This part holds a small glass tube upright on a laboratory bench, so that a 21 mg flying rotor can spin up in it and lift out. The tube is 1.0 mm outside and 3.6 mm long, with a hemispherical closed end at the bottom; it must stand plumb and stay put for good. Measured from that closed end, the rotor's blade tips sweep down to about 2.4 mm above it, outside a radius of 3.6 mm, and the part may cover a bench patch 8 mm across. The bench can't be drilled, the load is little more than the rotor's 0.21 mN, and an alternating field of up to 12 mT at 420 Hz passes through and must not be disturbed. We need 50 a year, for dry indoor use.

The field rules out steel, and a conducting metal would carry eddy currents. Acrylic avoids both, and at 50 a year it is simply turned and drilled from rod.

With no screws allowed, a 5 mm foot gives 20 mm² for double-sided tape. It is faced square, because the tube's plumb starts there. A 3 mm boss rises to 2.8 mm, with a 0.3 mm fillet at its root.

The socket is 1.05 mm in bore and 1.7 mm deep, which leaves 0.025 mm of glue all round the tube. Its 118 degree drilled cone centres the round glass end, and a 0.3 mm lead-in helps the tube enter. The glue gap alone would let the tube lean by about 1.3 degrees, so it is held plumb while the glue cures.

The tube's end rests 0.87 mm above the bench. The boss top is then 1.9 mm above that end, below the rotor's sweep and well inside it.

CAD program (CadQuery, mm):

```python
"""Launch post. Heights count from the bench, not from the tube's closed end, which rests at 0.87."""

import math
import cadquery as cq

FOOT_D, FOOT_H = 5, 0.8
POST_D, POST_H = 3, 2.8  # slim, and lower than the rotor's blade tips
POST_EDGE = 0.2
POST_BLEND = 0.3
SOCKET_D, SOCKET_DEPTH = 1.05, 1.7  # for the 1.0 capillary and its glue
SOCKET_LEAD = 0.3
SOCKET_POINT = 118  # degrees; the cone centres the tube's round end
SOCKET_APEX = POST_H - SOCKET_DEPTH - SOCKET_D / 2 / math.tan(math.radians(SOCKET_POINT / 2))

# Foot and boss
post = (
    cq.Workplane("XZ")
    .moveTo(0, 0)
    .lineTo(FOOT_D / 2, 0)
    .lineTo(FOOT_D / 2, FOOT_H - POST_EDGE)
    .lineTo(FOOT_D / 2 - POST_EDGE, FOOT_H)
    .lineTo(POST_D / 2 + POST_BLEND, FOOT_H)
    .tangentArcPoint((POST_D / 2, FOOT_H + POST_BLEND), relative=False)
    .lineTo(POST_D / 2, POST_H - POST_EDGE)
    .lineTo(POST_D / 2 - POST_EDGE, POST_H)
    .lineTo(0, POST_H)
    .close()
    .revolve(360, (0, 0), (0, 1))
)

# Blind socket with a lead-in
socket = (
    cq.Workplane("XZ")
    .polyline([
        (0, SOCKET_APEX),
        (SOCKET_D / 2, POST_H - SOCKET_DEPTH),
        (SOCKET_D / 2, POST_H - SOCKET_LEAD),
        (SOCKET_D / 2 + SOCKET_LEAD, POST_H),
        (0, POST_H),
    ])
    .close()
    .revolve(360, (0, 0), (0, 1))
)

result = post.cut(socket)
```
